Design the skeleton of the robot's right hand. Datum is the wrist shaft's end face on its axis; give positions as down / toward the palm / forward, in mm.

- Wrist shaft: spigot 4, four M2 screws and two 2.5 pins on a 10 circle, screwed in from the fingers' side.
- Four finger roots at 99.4 / 9 / ±11.5 and ±34.5, pointing down and 12° toward the palm.
- Thumb root at 60 / 13.4 / 22, pointing out of the palm, tipped 28° toward a line 40° below forward.
- Every root has a 3.5 peg and an M3 screw, 5.5 apart: the peg 4.3 from the root's axis on the side of the finger's pad, the screw 1.2 on the other. The four fingers' pads face the palm's way; the thumb's faces backward and 37° down.
- Five finger servos, 9 wide, with M2 screws 27.4 apart and 13 mm cord drums on top. Each cord pulls up to 47 N.
- Plastic hand shells close round it, held together through it by two 2.9 tapping screws, at 87 down and ±23 forward.

The hand weighs 0.5 kg, centred 70 down, and holds 0.3 kg at 120. 600 a year.

All these seats lie on four planes, so one folded sheet can carry them: a palm plate for the servos, a tab for the wrist, a flange for the fingers and a tilted tab for the thumb.

I use S355, 2 mm thick, laser-cut, bent and zinc plated. Steel lets me tap M2 and M3 straight into the sheet, with at least four turns of thread. With the arm level, the wrist tab takes 0.3 × 9.81 × 0.12 + 0.5 × 9.81 × 0.07 = 0.7 N m, about 40 MPa across its holes.

The servos stand side by side at 13.5 mm, which keeps their 13 mm drums just apart. Pegs sit in 3.6 mm holes and stop each finger from twisting. The four in the finger flange end only 7 − 4.3 − 1.8 = 0.9 mm from its bend, which would pull them oval if they were laser-cut in the flat blank. So I have these four drilled to 3.6 mm after bending and before plating, from the fingers' side, through a jig that is screwed to the flange's M3 holes and so keeps each peg 5.5 mm from its screw.

The finger flange would cover the wrist's screws, so a 12 mm notch in its edge lets the driver through. Relief cuts beside the thumb's tab keep its bend from tearing the palm plate.

The part in CadQuery (millimetres):

```python
"""Right hand frame. The origin lies on the wrist's axis, 311 mm above the brief's datum; +z is up, -y forward and +x toward the palm."""

import math
import cadquery as cq

WRIST_AT = 290
KNUCKLE_LEAN, FINGER_PITCH = 12, 23
SMALL = dict(screw=2, circle=10, wide=5, web=3, plate=2.5, flange=3.5, spigot=4, pin=2.5)
CLEAR = {2: 2.4}  # ISO 273, medium
PALM_X, PALM_T, PALM_END, KNUCKLE_SEAT = -19, 2, 405, 7  # the hand's frame
FINGER_SERVO_AT = 340
FINGER_SERVO_PITCH = 13.5
FINGER_SERVO_EARS = (-7.2, 20.2)
HAND_STATIONS = [(-23, 398), (23, 398)]
HAND_STATION_D = 3.2
THUMB_AT, THUMB_WAY, THUMB_LEAN, THUMB_SEAT, THUMB_ROLL = (-13, 363.5), 40, 28, 11, 75  # rolled so that its pad faces the fingertips
PEG_D = 3.5
PEG_Y = -4.3
KNUCKLE_SCREW_Y = 1.2
X, Z = cq.Vector(1, 0, 0), cq.Vector(0, 0, 1)


def folded(edge, t, angle):
    """The workplane of a flange. edge: at the middle of the edge, on the underside, y outward. It folds up."""
    a = math.radians(angle)
    return cq.Workplane(edge).transformed(
        rotate=(angle, 0, 0),
        offset=(0, 2 * t * math.sin(a), 2 * t * (1 - math.cos(a))),
    )


def bend(edge, width, t, angle):
    """The bend at an edge, with an inside radius of one thickness."""
    return (
        cq.Workplane(cq.Plane(edge.origin, edge.xDir, edge.yDir * -1))
        .rect(width, t, centered=(True, False))
        .revolve(angle, (0, 2 * t, 0), (1, 2 * t, 0))
    )


def rim(origin, outward, up):
    return cq.Plane(origin, outward.cross(up), up)


def lug(width, length, r=4):
    """A flange's outline, with its two free corners rounded."""
    return (
        cq.Sketch()
        .push([(0, length / 2)])
        .rect(width, length)
        .reset()
        .vertices(">Y")
        .fillet(r)
        .reset()
    )


def holes(sketch, d, places):
    return sketch.push(places).circle(d / 2, mode="s").reset()


def square(half, x=0, y=0):
    return [(x + a * half, y + b * half) for a in (-1, 1) for b in (-1, 1)]


def horn_top(s):
    return s["plate"] + 2


def pack(s):
    return 2 * s["wide"] + s["web"]


def pivot_top(s):
    """From the servo's face to the face of the shaft's flange."""
    return horn_top(s) + pack(s) + s["flange"]


def shaft_seat(sketch, s, x=0, y=0):
    holes(sketch, s["spigot"] + 0.1, [(x, y)])
    holes(sketch, CLEAR[s["screw"]], square(s["circle"] / 2 / math.sqrt(2), x, y))
    # on the bolt circle, between the screws
    return holes(sketch, s["pin"], [(x, y - s["circle"] / 2), (x, y + s["circle"] / 2)])  # drilled


HAND_AT = WRIST_AT + pivot_top(SMALL)
KNUCKLE_EDGE = rim((PALM_X, 0, -PALM_END), Z * -1, X)
THUMB_OUT = cq.Vector(0, -math.cos(math.radians(THUMB_WAY)), -math.sin(math.radians(THUMB_WAY)))
THUMB_EDGE = rim((PALM_X, THUMB_AT[0], -THUMB_AT[1]), THUMB_OUT, X)
ON_KNUCKLE_FLANGE = [cq.Location((k * FINGER_PITCH, KNUCKLE_SEAT, 0)) for k in (1.5, 0.5, -0.5, -1.5)]
ON_THUMB_TAB = cq.Location((0, THUMB_SEAT, 0), (0, 0, 1), -THUMB_ROLL)


def knuckle_seats(sketch, places):
    def spot(place, y):
        return (place * cq.Location((0, y, 0))).toTuple()[0][:2]

    holes(sketch, PEG_D + 0.1, [spot(place, PEG_Y) for place in places])
    return holes(sketch, 3, [spot(place, KNUCKLE_SCREW_Y) for place in places])  # tapped


def make_left_hand_frame():
    """The left hand's, with its palm toward -x."""
    t, top, tab, wide, wrist, land = PALM_T, HAND_AT + 2 * PALM_T, 22, 85, 32, 6

    def sheet():
        return cq.Workplane("YZ", origin=(PALM_X, 0, 0))

    right = [
        (wide / 2, -PALM_END),
        (wide / 2, land - PALM_END),
        (38, -352),
        (32, -top - 1),
        (wrist / 2, -top - 1),
        (wrist / 2, -top),
    ]
    palm = sheet().polyline(right + [(-y, z) for y, z in right[::-1]]).close().extrude(t)
    palm = palm.cut(cq.Workplane(THUMB_EDGE).rect(tab + 2 * t, 60, centered=(True, False)).extrude(t))
    palm = palm.cut(
        cq.Workplane(THUMB_EDGE)
        .pushPoints([(-(tab + t) / 2, 0), ((tab + t) / 2, 0)])
        .rect(t, 2 * t)  # bend relief
        .extrude(t)
    )
    # it lies on the brake's die
    palm = palm.union(sheet().center(0, land / 2 - PALM_END).rect(wide, land).extrude(t))
    palm = palm.cut(
        sheet().pushPoints([(y, -s) for y, s in HAND_STATIONS]).circle(HAND_STATION_D / 2).extrude(t)
    )
    ears = [
        (k * FINGER_SERVO_PITCH, ear - FINGER_SERVO_AT)
        for k in (-2, -1, 0, 1, 2)
        for ear in FINGER_SERVO_EARS
    ]
    palm = palm.cut(sheet().pushPoints(ears).circle(2 / 2).extrude(t))  # tapped

    # the wrist's flange
    wrist_edge = rim((PALM_X, 0, -top), Z, X)
    outline = shaft_seat(lug(wrist, -PALM_X - 2 * t + 9, 6), SMALL, 0, -PALM_X - 2 * t)
    palm = palm.union(bend(wrist_edge, wrist, t, 90))
    palm = palm.union(folded(wrist_edge, t, 90).placeSketch(outline).extrude(t))

    # the knuckles' flange
    lean = 90 - KNUCKLE_LEAN
    outline = knuckle_seats(lug(wide, KNUCKLE_SEAT + 6.5, 3), ON_KNUCKLE_FLANGE)  # the pegs' holes are drilled after bending
    notch = (
        cq.Sketch()
        .push([(0, KNUCKLE_SEAT + 9)])
        .rect(12, 14)
        .reset()
        .vertices()
        .fillet(2)
        .reset()
    )  # the driver reaches the wrist screws
    flange = folded(KNUCKLE_EDGE, t, lean).placeSketch(outline).extrude(t)
    flange = flange.cut(folded(KNUCKLE_EDGE, t, lean).placeSketch(notch).extrude(t))
    palm = palm.union(bend(KNUCKLE_EDGE, wide, t, lean)).union(flange)

    # the thumb's tab
    outline = knuckle_seats(lug(tab, THUMB_SEAT + 8, 5), [ON_THUMB_TAB])
    palm = palm.union(bend(THUMB_EDGE, tab, t, THUMB_LEAN))
    return palm.union(folded(THUMB_EDGE, t, THUMB_LEAN).placeSketch(outline).extrude(t))


result = make_left_hand_frame().mirror("YZ")
```
